This part hangs a ceiling fan from its outlet box. Heights are below the ceiling; x and y start at the fan's axis.

- Box: two 4.8 mm screws, 70 or 89 mm apart along x.
- Fan: a 50 mm ball, centre at 47.7 mm, on a 25.4 mm rod. The rod enters sideways from −y, then the ball drops in. A groove in the ball, 6.2 mm wide, faces +x, its floor 17.8 mm from the axis; it must stop 1.5 N m.
- Canopy: inner face at 62.2 mm, flat to 34 mm radius, then curving up at 35 mm radius. Four M4 screws on a 62 mm circle, at 52, 128, 232 and 308 degrees, pull it up.
- Receiver: 48 × 100 × 20 mm, long side along y, middle at 15 mm, two M4 screws toward +x at y ±15.
- One M4 earth screw.

Load 325 N down, the rod up to 20 degrees off square. Damp rooms. 30,000 a year.

Ball and receiver both have to fit between the arms, so these stand 52 mm apart. At this volume I stamp a hat shape, 50 mm wide, from 2 mm mild steel in a progressive die and paint it. Closed slots in the feet take both screw spacings. Hanging plumb, a foot sees 162 N × 17.5 mm over 44.5 × 2 mm, or 96 MPa; soft sheet yields at about 140. With the rod 20 degrees off toward one foot, a side pull of 111 N at 47.7 mm brings the other foot to 153 + 60 = 212 N, or 125 MPa, which still holds.

The floor has a 60 degree bevel, milled after stamping, that touches the ball on a 43 mm circle. Its 29 mm gap passes the rod but not the ball, and flares at the mouth.

A 4.8 mm key, bent in from one arm, stands 4 mm inside the ball's surface and takes about 65 N.

The floor's corners reach 41 mm radius, where the canopy has already risen 0.7 mm. Four collars, 0.8 mm high, lift the floor clear and lengthen the M4 threads to four pitches.

The model, in CadQuery:

```python
"""Hanger bracket.

z runs up from the underside of the floor, 61.4 mm below the ceiling.
CEILING, CANOPY_Z, SEAT_Z, BALL_Z, RECEIVER_Z and RECEIVER_SCREW_Z are heights in the whole fan, whose ceiling is at 423.
"""

import cadquery as cq
from math import cos, radians, sin, tan

CEILING = 423
CANOPY_Z = 360
SHELL = 0.8
CLEAR = {3: 3.4, 4: 4.5, 5: 5.5}
BRACKET_T, BRACKET_BEND_R, COLLAR_H = 2, 1.5, 0.8
SEAT_Z = CANOPY_Z + SHELL + COLLAR_H
BRACKET_H = CEILING - SEAT_Z
ARM_X, ARM_W, FOOT_X, FOOT_R = 26, 50, 54, 5
SEAT_D, BEVEL_D, BEVEL_ANGLE, SEAT_GAP = 42.6, 44.2, 60, 29
FLOOR_X = 24
FLOOR_BACK = [(FLOOR_X, ARM_W / 2), (FLOOR_X, 30), (16, 37)]
FLOOR_FRONT = [(FLOOR_X, -ARM_W / 2), (FLOOR_X, -33), (20, -33), (SEAT_GAP / 2, -27)]  # flared, to lead the rod in
BOX_SCREWS = (70, 89)  # spacings of the two #10-32 screws of a 4 inch fan-rated outlet box
KEY_W, KEY_X, KEY_WINDOW = 4.8, 21, 9.5
EARTH_Y = 15
EARTH_Z = 22
RECEIVER, RECEIVER_Z, RECEIVER_SCREW_Y = (48, 100, 20), 398, (15, -15)
RECEIVER_SCREW_Z = RECEIVER_Z + RECEIVER[2] / 2
CANOPY_SCREW_R = 31
CANOPY_SCREW_ANGLES = (52, 128, 232, 308)
BALL_R = 25
BALL_Z = SEAT_Z + BRACKET_T + BALL_R / sin(radians(BEVEL_ANGLE / 2)) - BEVEL_D / 2 / tan(radians(BEVEL_ANGLE / 2))
KEY_ROOT = BALL_Z - SEAT_Z - BRACKET_T / 2 - BRACKET_BEND_R  # the key stands level with the ball's centre


def polar(r, angle):
    return r * cos(radians(angle)), r * sin(radians(angle))


def circle(r, angles):
    return [polar(r, angle) for angle in angles]


def round_bends(body, corners):
    for x, z, r in corners:
        body = body.edges("|Y").edges(cq.selectors.NearestToPointSelector((x, 0, z))).fillet(r)
    return body


t, r, outer, key_z = BRACKET_T, BRACKET_BEND_R, ARM_X + BRACKET_T, KEY_ROOT + BRACKET_BEND_R
canopy_screws = circle(CANOPY_SCREW_R, CANOPY_SCREW_ANGLES)

hat = (
    cq.Workplane("XZ")
    .polyline([(0, 0), (outer, 0), (outer, BRACKET_H - t), (FOOT_X, BRACKET_H - t), (FOOT_X, BRACKET_H),
               (ARM_X, BRACKET_H), (ARM_X, t), (0, t)])
    .close()
    .extrude(ARM_W / 2, both=True)
)
hat = round_bends(hat, [(outer, 0, r + t), (ARM_X, t, r), (outer, BRACKET_H - t, r), (ARM_X, BRACKET_H, r + t)])
hat = hat.edges("|Z and >X").fillet(FOOT_R)
floor = (
    cq.Workplane("XY")
    .polyline([(0, FLOOR_FRONT[-1][1]), *FLOOR_FRONT[::-1], *FLOOR_BACK, (0, FLOOR_BACK[-1][1])])
    .close()
    .extrude(t)
)
bracket = hat.union(floor).mirror("YZ", union=True)

# The ball's bevelled seat, open toward the front for the rod
bracket = (
    bracket.copyWorkplane(cq.Workplane("XY", origin=(0, 0, t)))
    .pushPoints([(0, 0)])
    .cskHole(SEAT_D, BEVEL_D, BEVEL_ANGLE, t + 0.1)
    .pushPoints(canopy_screws)
    .hole(4, t)
)
bracket = bracket.cut(
    cq.Workplane("XY").box(SEAT_GAP, 2 * ARM_W, t, centered=(True, False, False)).translate((0, -2 * ARM_W, 0))
)
collars = (
    cq.Workplane("XY", origin=(0, 0, -COLLAR_H))
    .pushPoints(canopy_screws)
    .circle((4 + t) / 2)
    .circle(4 / 2)
    .extrude(COLLAR_H)
)
bracket = bracket.union(collars)

# Closed slots for the box screws
slots = (
    cq.Workplane("XY", origin=(0, 0, BRACKET_H))
    .rarray(sum(BOX_SCREWS) / 2, 1, 2, 1)
    .slot2D((BOX_SCREWS[1] - BOX_SCREWS[0]) / 2 + CLEAR[5], CLEAR[5])
    .extrude(-t)
)
bracket = bracket.cut(slots)

# The key for the ball's groove is bent in from a window
window = (
    cq.Workplane("XY")
    .box(t, KEY_W + 2 * t, KEY_WINDOW, centered=(False, True, False))
    .translate((ARM_X, 0, KEY_ROOT))
)
key = (
    cq.Workplane("XZ")
    .polyline([(ARM_X, KEY_ROOT - 1), (outer, KEY_ROOT - 1), (outer, key_z + t), (KEY_X, key_z + t),
               (KEY_X, key_z), (ARM_X, key_z)])
    .close()
    .extrude(KEY_W / 2, both=True)
)
key = round_bends(key, [(outer, key_z + t, r + t), (ARM_X, key_z, r)])
bracket = bracket.cut(window).union(key)

earth_hole = cq.Workplane("YZ", origin=(-outer, 0, 0)).center(EARTH_Y, EARTH_Z).circle(2).extrude(t)
receiver_holes = (
    cq.Workplane("YZ", origin=(outer, 0, 0))
    .pushPoints([(y, RECEIVER_SCREW_Z - SEAT_Z) for y in RECEIVER_SCREW_Y])
    .circle(CLEAR[4] / 2)
    .extrude(-t)
)
bracket = bracket.cut(earth_hole).cut(receiver_holes)

result = bracket
```
